While a switch is on, this hook inside its cover must catch an upright 8 mm pin on the mechanism, so that a hand pulling the cover cannot open it. Measure from the override screw's axis and the cover's inner face: the pin's centre is then 11.7 mm towards the handle end and 41.9 mm deep, and it spans 2 to 27 mm above the axis, with a moving plate above that. The screw has a 4 mm square and a shoulder 1.7 mm deep, and turns the hook 25 degrees to release it. A 6 mm spring giving 11 N acts 15 mm from the axis on the hinge side, between a seat 14 mm above the axis and the hook 4 mm below it; the seat has a 5.5 mm finger pointing down inside the spring, and a rest lies 16 mm below the axis. The cover carries a 1.5 mm doubling plate there, and may be shut with the switch on. Indoors, 2,000 a year.

The pin stands deep in the box while the screw turns in the cover, so the hook is a flat lever with one leg folded inwards. I laser-cut it from 3 mm S355, fold it once and zinc plate it.

The leg lies 23 mm above the screw, just below the moving plate. Its barb sits 1.2 mm behind the pin and covers 6.5 mm of its diameter. Turning the screw 25 degrees carries the barb sideways past the pin with 1.7 mm to spare. The barb's end is sloped, so a cover shut with the switch on pushes the hook aside and it springs back.

A pull on the cover bends the 7 mm wide shank across its width, its stiff direction. It also tips the lever, so a heel runs 16 mm below the screw and bears on the doubling plate, 0.2 mm away. Without the heel the screw would take that tipping in its bore.

A finger on the spring arm guides the spring and ends the swing. The square hole is 4.2 mm.

The part in CadQuery (millimetres):

```python
"""Hook. With the switch on, the mechanism's pin stands in front of its barb.

The origin is on the screw's axis at the middle of the lever's plate, 3.2 mm inside the cover's inner face.
x points to the hinge side, y down and z into the box.
"""

from math import cos, radians, sin
import cadquery as cq


def polar(r, angle):
    return r * cos(radians(angle)), r * sin(radians(angle))


T = 1.5
PLATE = 3
AXIS = (114.5, 99)  # centre that the pin swings about, from the cover's handle-end edge and outer face
PIN = 8
CAM_SWING = 46
LOCK_R = 56
LOCK_ANGLE = -51
OVERRIDE_AT, OVERRIDE_SWING = (119.4, 186), 25
SQUARE = 4
SLOT_ANGLE = 50
LEVER_Z, LEVER_R, SPRING_ARM, SPRING_BASE, SPRING_TOP, LEVER_BACK, NIB = 3.2, 8, 15, -14, 4, 16, 5.5


def nib_tip(swing):
    """The nib meets the seat's after the swing."""
    return (SPRING_BASE + NIB + (SPRING_ARM + 1.5) * sin(radians(swing))) / cos(radians(swing))


dx, dy = polar(LOCK_R, LOCK_ANGLE - CAM_SWING)
pin_x, pin_y = AXIS[0] + dx - OVERRIDE_AT[0], AXIS[1] + dy - (T + LEVER_Z)
barb, throat, point = pin_y + PIN / 2 + 1.2, pin_x - PIN / 2 - 0.6, pin_x + 2.5
reach, back, root, tip = 23, throat - 7, 14, barb + 12
half = PLATE / 2
bend = PLATE + half  # centre line radius, with the inside radius equal to the plate

# The bent sheet
flange = (
    cq.Workplane("YZ", origin=(back, 0, 0))
    .moveTo(-10, -half)
    .lineTo(-reach + bend, -half)
    .tangentArcPoint((-reach - half, bend), relative=False)
    .lineTo(-reach - half, root)
    .lineTo(-reach + half, root)
    .lineTo(-reach + half, bend)
    .tangentArcPoint((-reach + bend, half), relative=False)
    .lineTo(-10, half)
    .close()
    .extrude(LEVER_R - back)
)

# The lever's plate, with the arm under its spring and the nib
nib = nib_tip(OVERRIDE_SWING)
lever = (
    cq.Workplane("XY")
    .polyline([
        (back, -10),
        (LEVER_R, -10),
        (LEVER_R, SPRING_TOP),
        (SPRING_ARM - 1.5, SPRING_TOP),
        (SPRING_ARM - 1.5, nib),
        (SPRING_ARM + 1.5, nib),
        (SPRING_ARM + 1.5, SPRING_TOP),
        (SPRING_ARM + 9, SPRING_TOP),
        (SPRING_ARM + 9, LEVER_BACK),
        (-13, LEVER_BACK),
        (back, -5),
    ])
    .close()
    .extrude(half, both=True)
)
square = (
    cq.Workplane("XY")
    .rect(SQUARE + 0.2, SQUARE + 0.2)
    .extrude(PLATE, both=True)
    .rotate((0, 0, 0), (0, 0, 1), -SLOT_ANGLE)
)

# The shank, which runs into the box, and its barb
hook = (
    cq.Workplane("XZ")
    .workplane(offset=reach)
    .polyline([
        (back, root),
        (LEVER_R, root),
        (throat, 30),
        (throat, barb),
        (point, barb),
        (point, barb + 1.5),
        (throat - 1, tip),
        (back, tip),
    ])
    .close()
    .extrude(half, both=True)
)

result = flange.union(lever.cut(square)).union(hook)
```
